- 600 a year, for a small tracked robot.
- The wheel turns a smooth endless silicone band by friction and keeps it from walking off in skid turns.
- Datum: outer face of the robot's side wall, on the wheel's axis; distances outward, in mm.
- Shaft: 3 mm, 2.5 over its flat, ending at 8.4. The flat starts at 0.4.
- Band: 13.6 wide, 1.9 thick, its middle at 8.4. It is sized for a 17 mm drum, and the far wheel is 17 too. The band's outer face and lugs must stand clear of the wheel.
- A fixed filler stands 11 from the axis. The robot may reach 20.5 from the wall.
- Motor torque: 0.02 N m rated, 0.09 stalled. The band pulls 3.2 N, and a hand on the robot puts 17 N on the wheel.
- It must come off with a small key for motor changes.

Grip on the shaft is the hard point. A print can't hold a press fit on 3 mm, so the bore is a D with 0.2 mm of play, and an M2 set screw bears on the flat. Its steel nut drops into a slot from the inner face, so no thread is cut in plastic. The screw ends at a radius of 6 mm, 2.5 below the drum, and the band covers its hole.

The drum is 17 mm across and 14 wide, which leaves the band 0.2 mm a side. The flanges are square and 1.5 mm high. A sloped flange would give the band a ramp to climb in a turn. At 1.9 mm thick, the band still stands 0.4 mm above them.

ABS is printed on the inner face, so that drum and bore stand upright and come out round. A ring of support carries the outer flange. The outer face is dished 7 mm deep between six ribs.

The part in CadQuery (millimetres):

```python
"""Drive wheel. Its inner face, z = 0, stands 0.5 outside the robot's side wall, from which the brief measures."""

import math
import cadquery as cq

WALL = 1.6
RIB = 1.2
FIT = 0.2
LEAD_IN = 0.3
CLEAR_D = 2.3
BODY_W = 39
INNER_X = BODY_W / 2 - WALL
WHEEL_W, FLANGE_R, DRUM_R, RIM_R, RIM_EDGE, FLANGE_T = 16.3, 10, 8.5, 7.9, 0.7, 0.9
HUB_D, HUB_SINK, HUB_BORE, SPOKES, SPOKE_T, POCKET = 6.6, 1.4, 4.8, 6, 0.9, 7
BAND_W = 13.6
IDLER_BORE_L = 11
NUT_AF = 4
NUT_H = 1.6
WASHER_T = 0.5
SET_Z = 4
SET_NUT_R = 4.6
WHEEL_X = BODY_W / 2 + WASHER_T
DRUM_W = BAND_W + 2 * FIT
SHAFT_D = 3
SHAFT_FLAT = 2.5
SHAFT_L = 10


def wheel_blank():
    """A drum between two square flanges, which give the band no ramp to climb, with a dished, six-ribbed face; z runs outward from its inner face."""
    inner, outer, floor, bore = FLANGE_T, FLANGE_T + DRUM_W, WHEEL_W - POCKET, DRUM_R - RIB
    pockets = (
        cq.Workplane("XZ")
        .polyline([(HUB_D / 2, floor), (bore, floor), (bore, outer), (RIM_R, outer + RIM_R - bore), (RIM_R, WHEEL_W), (HUB_D / 2, WHEEL_W)])
        .close()
        .revolve(360, (0, 0), (0, 1))
    )
    spoke = cq.Workplane("XY").box(FLANGE_R, SPOKE_T, WHEEL_W, centered=(False, True, False))
    for i in range(SPOKES):
        pockets = pockets.cut(spoke.rotate((0, 0, 0), (0, 0, 1), i * 360 / SPOKES))

    wheel = (
        cq.Workplane("XZ")
        .moveTo(0, 0)
        .lineTo(FLANGE_R - LEAD_IN, 0)
        .lineTo(FLANGE_R, LEAD_IN)
        .lineTo(FLANGE_R, inner)
        .lineTo(DRUM_R, inner)
        .lineTo(DRUM_R, outer)
        .lineTo(FLANGE_R, outer)
        .lineTo(FLANGE_R, WHEEL_W - RIM_EDGE)
        .tangentArcPoint((FLANGE_R - RIM_EDGE, WHEEL_W), relative=False)
        .lineTo(RIM_R + LEAD_IN, WHEEL_W)
        .lineTo(RIM_R, WHEEL_W - LEAD_IN)
        .lineTo(HUB_D / 2, WHEEL_W - HUB_SINK)
        .lineTo(0, WHEEL_W - HUB_SINK)
        .close()
        .revolve(360, (0, 0), (0, 1))
    )
    hub_bore = cq.Workplane("XY", origin=(0, 0, IDLER_BORE_L)).circle(HUB_BORE / 2).extrude(WHEEL_W - IDLER_BORE_L)
    return wheel.cut(pockets).cut(hub_bore)


def make_drive_wheel():
    depth = INNER_X + SHAFT_L - WHEEL_X + LEAD_IN
    # for the N20's 3 mm D-shaft, 2.5 over the flat
    flat = (
        cq.Workplane("XY")
        .box(SHAFT_D, SHAFT_D, depth, centered=(True, False, False))
        .translate((0, SHAFT_FLAT - SHAFT_D / 2 + FIT / 2, 0))
    )
    shaft = cq.Workplane("XY").circle((SHAFT_D + FIT) / 2).extrude(depth).cut(flat)
    lead_in = cq.Workplane(obj=cq.Solid.makeCone(SHAFT_D / 2 + LEAD_IN, SHAFT_D / 4, LEAD_IN + SHAFT_D / 4))

    # Under the track, a set screw bears on the flat; its nut drops in from the inner face
    half = (NUT_AF + FIT) / 2
    corner = half / math.sqrt(3)
    nut_slot = (
        cq.Workplane("XZ", origin=(0, SET_NUT_R, 0))
        .polyline([(-half, 0), (half, 0), (half, SET_Z + corner), (0, SET_Z + 2 * corner), (-half, SET_Z + corner)])
        .close()
        .extrude(NUT_H + FIT)
    )
    screw_hole = cq.Workplane("XZ").center(0, SET_Z).circle(CLEAR_D / 2).extrude(-FLANGE_R)
    return wheel_blank().cut(shaft).cut(lead_in).cut(nut_slot).cut(screw_hole)


result = make_drive_wheel()
```
